6,480 shoes a year are needed for the steel chains of a crawler carrier weighing 11 t laden. Each is bolted to one link of 125 mm pitch. From the link's rear pin, four M12 bolts stand at 48 mm (55 mm either side of the middle) and at 76 mm (47 mm either side), and the seat lies 32 mm outside the pins. The link supports the shoe out to 62 mm from the middle on average. Each of two tracks has 2,375 mm on the ground, and the mean pressure must stay below 80 kPa. The shoe has to grip in mud and keep stones out of the chain. On a ledge one shoe may carry a quarter of the machine, 27 kN, at its outer edge.

The pressure limit asks for at least 108 / (2 × 2.375 × 80) = 0.284 m of width; 350 mm gives 65 kPa.

That leaves 113 mm overhanging the link. With 27 kN at the edge the moment is 3.1 kN m, and the ribbed section sees about 780 MPa. Mild steel would bend, so the shoe is 42CrMo4, quenched and tempered to 42 HRC, which yields above 1,000 MPa.

Drop forging suits this number and shapes plate and ribs in one piece. The ends have 5° of draft, and the ribs taper towards their tips.

The plate is 8 mm thick. Two ribs stand 20 mm above it for grip and stiffness. The first lies between the rear pin and the bolts. The second is the shoe's turned-out end, which reaches 8 mm over the next shoe's edge and covers the joint against stones. The four 12.5 mm holes are drilled before hardening, between the ribs, so that a spanner reaches the bolt heads.

CAD program (build123d, mm):

```python
"""Track shoe."""

import math
from build123d import *

PITCH = 125
LINK_SEAT = 32
SHOE_HOLES = [(48, 55), (48, -55), (76, 47), (76, -47)]  # from the rear pin, from the middle
SHOE_W, SHOE_T, SHOE_TIP = 350, 8, 60  # width, plate, pin to the ribs' tips
SHOE_TAIL, SHOE_RIB, SHOE_RIB_FOOT, SHOE_RIB_TOP = -18, 21, 17, 9
SHOE_LIP, SHOE_LIP_TIP = 95, 115
SHOE_DRAFT = 5
SHOE_HOLE = 12.5
ALONG_Y = (90, 0, 0)


def tan(angle):
    return math.tan(math.radians(angle))


def outline(points):
    """A closed sketch through points; a point with a third number has its corner rounded so."""
    with BuildSketch() as sketch:
        with BuildLine():
            Polyline(*[p[:2] for p in points], close=True)
        make_face()
        for x, y, r in (p for p in points if len(p) > 2):
            fillet(sketch.vertices().sort_by_distance((x, y, 0))[0], r)
    return sketch.sketch


SHOE_BACK = LINK_SEAT + SHOE_T


def shoe_section():
    return outline([(SHOE_TAIL, LINK_SEAT), (SHOE_LIP, LINK_SEAT, 8), (SHOE_LIP_TIP, SHOE_TIP - 5), (SHOE_LIP_TIP - 1, SHOE_TIP, 2), (SHOE_LIP_TIP - 8, SHOE_TIP, 3), (SHOE_LIP - 5, SHOE_BACK, 4),
                    (SHOE_RIB + SHOE_RIB_FOOT / 2, SHOE_BACK, 5), (SHOE_RIB + SHOE_RIB_TOP / 2, SHOE_TIP, 3), (SHOE_RIB - SHOE_RIB_TOP / 2, SHOE_TIP, 3), (SHOE_RIB - SHOE_RIB_FOOT / 2, SHOE_BACK, 5), (SHOE_TAIL + 1.5, SHOE_BACK, 3)])


def shoe_forging():
    lean = (SHOE_TIP + 1 - LINK_SEAT) * tan(SHOE_DRAFT)
    section, ends = shoe_section(), outline([(LINK_SEAT, -SHOE_W / 2), (SHOE_TIP + 1, lean - SHOE_W / 2), (SHOE_TIP + 1, SHOE_W / 2 - lean), (LINK_SEAT, SHOE_W / 2)])
    with BuildPart() as forging:
        with BuildSketch():
            add(section)
        extrude(amount=SHOE_W / 2, both=True)
        with BuildSketch(Plane.YZ):
            add(ends)
        extrude(amount=PITCH, both=True, mode=Mode.INTERSECT)
    return forging.part


forging = shoe_forging()
with BuildPart() as shoe:
    add(forging)
    with Locations(*[(u, LINK_SEAT, w) for u, w in SHOE_HOLES]):
        Cylinder(SHOE_HOLE / 2, 3 * SHOE_T, rotation=ALONG_Y, mode=Mode.SUBTRACT)

result = shoe.part
```
